Each of a robot's two battery packs needs a seat inside the hull from which it lifts straight up.

- Pack: 210 long, 140 wide, 224 mm high, 9 kg, with edges rounded to 6 mm. It rests on a thin foam pad.
- Below: two crosswise bars, 25 mm wide, their centres 228 mm apart. Each has an M6 thread on the pack's centre line.
- On the same two threads stand hexagonal posts, 15 mm across flats, which clamp the seat and hold the pack lengthwise. A strap screwed across their tops holds it down.
- The seat must hold the pack sideways.
- The vehicle has no suspension: allow 5 g in any direction, 440 N.
- Room: 300 mm long and 146 mm wide, centred on the two threads.
- 60 a year.

Holding the pack sideways and spanning the gap between two bars can be one job. A 2 mm sheet with both long edges turned up 25 mm does it.

Across the 228 mm span, 440 N gives 440 × 228 / 8 = 12.5 N m. As a channel the section has a modulus of about 716 mm³, so the stress is 18 N/mm². A flat sheet would see about 130 N/mm² and sag some 10 mm.

The lips stand 140.6 mm apart inside, 0.3 mm clear of the pack on each side, so it drops in but can't rattle far. Outside, the tray is 144.6 mm wide, which leaves 0.7 mm of the room on each side. With the whole 440 N near the top of one lip, 22 mm above the bend, the stress is about 69 N/mm² over the pack's length. The pack would tip over so low a lip, but the strap holds it down. Aluminium 5052-H32 takes that and bends well to the 2.5 mm inside radius.

The tray is 252 mm long, so both posts stand fully on it, over 6.6 mm holes 228 mm apart. The ends stay open because the posts close them.

The part in FreeCAD (millimetres):

```python
"""Battery tray."""

import FreeCAD as App
import Part
from FreeCAD import Vector

CLEAR = {3: 3.4, 4: 4.5, 5: 5.5, 6: 6.6, 8: 9}
PACK_BARS = (184, 412)
PACK_X = sum(PACK_BARS) / 2
SHEET_T = 2
SHEET_R = 2.5
PACK_SCREWS = [(x - PACK_X, 0) for x in PACK_BARS]
PACK_TRAY_LINE = [(-72.3, 25), (-72.3, 0), (72.3, 0), (72.3, 25)]
STRAP = (252, 30, 4)


def block(x0, x1, z0, z1, width, r):
    """A box centred on y = 0, its two long bottom edges rounded to radius r."""
    box = Part.makeBox(x1 - x0, width, z1 - z0, Vector(x0, -width / 2, z0))
    edges = [e for e in box.Edges
             if abs(e.CenterOfMass.z - z0) < 1e-4 and e.BoundBox.YLength > width / 2]
    return box.makeFillet(r, edges)


def folded(line, t, r, width):
    """U-shaped sheet of thickness t inside a line in XZ, bent to the inside radius r."""
    x0, z0 = line[1]
    x1, z1 = line[-1]
    outer = block(x0, x1, z0, z1, width, r + t)
    inner = block(x0 + t, x1 - t, z0 + t, z1 + t, width + 2 * t, r)
    return outer.cut(inner)


tray = folded(PACK_TRAY_LINE, SHEET_T, SHEET_R, STRAP[0])
for x, _ in PACK_SCREWS:
    tray = tray.cut(Part.makeCylinder(CLEAR[6] / 2, SHEET_T + 2, Vector(0, x, -1)))

result = tray
Part.show(result)
```
